Fingers must be kept off a scroll saw's blade while the user watches the cut. Datum: the hinge, an M4 screw running left to right, where it leaves the right face of an 8 mm square post. X is forward, Y right, Z up.

The blade is at X 54.5, Y 24. The post ends 4.5 mm above the hinge. The foot's underside, on the work, is at Z −122. Post, foot and guard move down together by up to 63 mm. The saw's fixed nose, 38 mm wide and centred on the blade's plane, ends at X 19.5; in the lowest position its top comes up to Z −5. A fixed bracket round the post then comes up to Z −9. An air nozzle, a 4 mm tube fixed to the post, comes in from the left and crosses the plane of the hood's left side at about X 30, Z −100.

The guard must swing up past 90 degrees for blade changes, with a stop at each end; a spring washer on the hinge holds it. The table's right side rises when it tilts, by up to 45 degrees. The foot then either stays level and holds the work by its right edge, at Y 38, or is tilted with the table about a screw at Y −4, Z −102. Chips and knocks; 12,000 a year.

The guard has to be clear and survive knocks, so I mould it in polycarbonate with 2 mm walls.

It is a hood round the blade, open behind and below. Below Z −75 its sides start at X 37 or further forward, to clear the nozzle. Inside it is 43 mm wide at the top and 47 mm at the bottom, so it passes down over the 38 mm nose with at least 2.5 mm a side; only the ear comes nearer, to 1 mm. The underside of its roof is 4 mm above the hinge, which keeps 9 mm over the nose in the lowest position. The widening toward the bottom also releases it from the mould.

The lower edge sits 9 mm above the foot's underside. On the right it rises by about 4 mm more, to make room for the high side of a tilted table. With the foot level that is enough up to 45 degrees: from the foot's edge to the hood's right side the work climbs 11.6 mm, and the hood's edge is 13 mm up there.

On bevels the guard falls short. At 45 degrees the gap on the low side is about 49 mm, and a hand can reach the blade. With the foot tilted, the work meets the hood beyond about 14 degrees, so the guard must be swung up and the blade is bare. The saw's instructions and a label on the hood must therefore say: beyond 10 degrees leave the foot level and the guard down, and keep hands away from the low side. The label is printed film, 36 mm wide and 24 mm high, stuck on the front wall from Z −33 to −9, where it faces the user. Its lower edge is 89 mm above the foot's underside and 32 mm in front of the blade, so the cut stays in view below it until the user looks down more steeply than 70 degrees. Letters moulded on that wall would catch in the mould. The adhesive must be one made for polycarbonate, as others can crack it.

The label warns, but doesn't keep a hand out. No rigid hood can: from the foot's right edge to the hood's left side the work falls 40 mm at 45 degrees, and a side that reached down so far would strike flat work. The lead engineer must choose: accept the open low side with this warning, or add a second clear piece that slides down to the work there.

A 4 mm thick ear with a 4.2 mm hole lies against the post. It ends 9 mm below the hinge, where the bracket arrives. Two small blocks on the ear reach across the post and stop the swing, at working position and at 106 degrees. The ear needs a slide in the mould.

The model, in CadQuery:

```python
"""Guard. A clear hood, open behind and below. Its lower edge rises to the right, over the high side of a tilted table.
Two blocks on its ear meet the post at the ends of its swing.
A printed label with the warning for bevels, 36 x 24, is stuck on its front wall from Z 316 to 340; it isn't drawn.
The blade stands on the Z axis here; the hinge datum is at (-54.5, -24, 349)."""

from math import radians, tan
import cadquery as cq

PLASTIC_DRAFT = 1
POST_X = -54.5
POST_Y = -28
POST = 8
BRACKET_TOP = 277
HINGE_Z = 349
GUARD_TOP = 355
GUARD_BOTTOM = 236
GUARD_RISE = 4.5
GUARD_WALL = 2
POST_TRAVEL = 63  # until the guard's ear meets the bracket: enough for the tilted foot to reach the tilted table

FOOT_X = POST_X + POST / 2
EAR_Y, EAR_T = POST_Y + POST / 2, 4


def guard_hood(wall=0):
    sections = []
    for z, reach, half in ((GUARD_BOTTOM, 37, 25.6), (GUARD_TOP - wall, 30, 23.5)):
        x, y, r = reach - wall, half - wall, 4 - wall
        section = (
            cq.Workplane("XY", origin=(0, 0, z))
            .moveTo(-70, -y)
            .lineTo(x - r, -y)
            .tangentArcPoint((r, r))
            .lineTo(x, y - r)
            .tangentArcPoint((-r, r))
            .lineTo(-70, y)
            .close()
        )
        sections.append(section.val())
    return cq.Workplane(obj=cq.Solid.makeLoft(sections, True))


ear_bottom, ear_top, ear_rear = BRACKET_TOP + POST_TRAVEL, HINGE_Z + 9.5, POST_X - 7
shape = (
    cq.Workplane("XZ")
    .polyline([(-42, GUARD_TOP + 1), (45, GUARD_TOP + 1), (45, GUARD_BOTTOM), (-12, GUARD_BOTTOM), (-17, 274), (-37, 278)])
    .close()
    .extrude(30, both=True)
    .edges(cq.selectors.BoxSelector((-40, -1, 270), (-15, 1, 280)))
    .fillet(7)
)

ear = (
    cq.Workplane("XZ", origin=(0, EAR_Y + EAR_T + 1, 0))
    .polyline([(ear_rear, ear_top), (ear_rear, ear_bottom), (-38, ear_bottom), (-38, GUARD_TOP), (FOOT_X, GUARD_TOP), (POST_X, ear_top)])
    .close()
    .moveTo(POST_X, HINGE_Z)
    .circle(4.2 / 2)
    .extrude(EAR_T + 1)
    .edges("|Y").edges("<X").edges("<Z")
    .fillet(7)
)
ear_back = cq.Plane(origin=(POST_X, EAR_Y + EAR_T, HINGE_Z), xDir=(1, 0, 0), normal=(0, 1, -tan(radians(0.6))))
ear = ear.cut(cq.Workplane(ear_back).rect(100, 100).extrude(10))
blocks = cq.Workplane("XZ", origin=(0, EAR_Y, 0))
ear = ear.union(
    blocks.moveTo((FOOT_X - 38) / 2, ear_bottom + 3.6 / 2).rect(-38 - FOOT_X, 3.6).extrude(POST, taper=0.6)
)
ear = ear.union(
    cq.Workplane("XZ", origin=(0, EAR_Y, 0))
    .moveTo((ear_rear + POST_X) / 2, ear_top - 3.3 / 2)
    .rect(POST_X - ear_rear, 3.3)
    .extrude(POST, taper=0.6)
)

rise = (
    cq.Workplane("YZ", origin=(-20, 0, 0))
    .polyline([(-8, GUARD_BOTTOM), (30, GUARD_BOTTOM), (30, GUARD_BOTTOM + GUARD_RISE)])
    .close()
    .extrude(65)
)
side_notch = cq.Workplane("XY", origin=(25.5, -25, GUARD_BOTTOM)).rect(5, 10).extrude(30, taper=PLASTIC_DRAFT)
front_notch = cq.Workplane("XY", origin=(35, 0, GUARD_BOTTOM)).rect(10, 6).extrude(30, taper=PLASTIC_DRAFT)

result = (
    guard_hood()
    .cut(guard_hood(GUARD_WALL))
    .intersect(shape)
    .cut(rise)
    .cut(side_notch)
    .cut(front_notch)
    .union(ear)
)
```
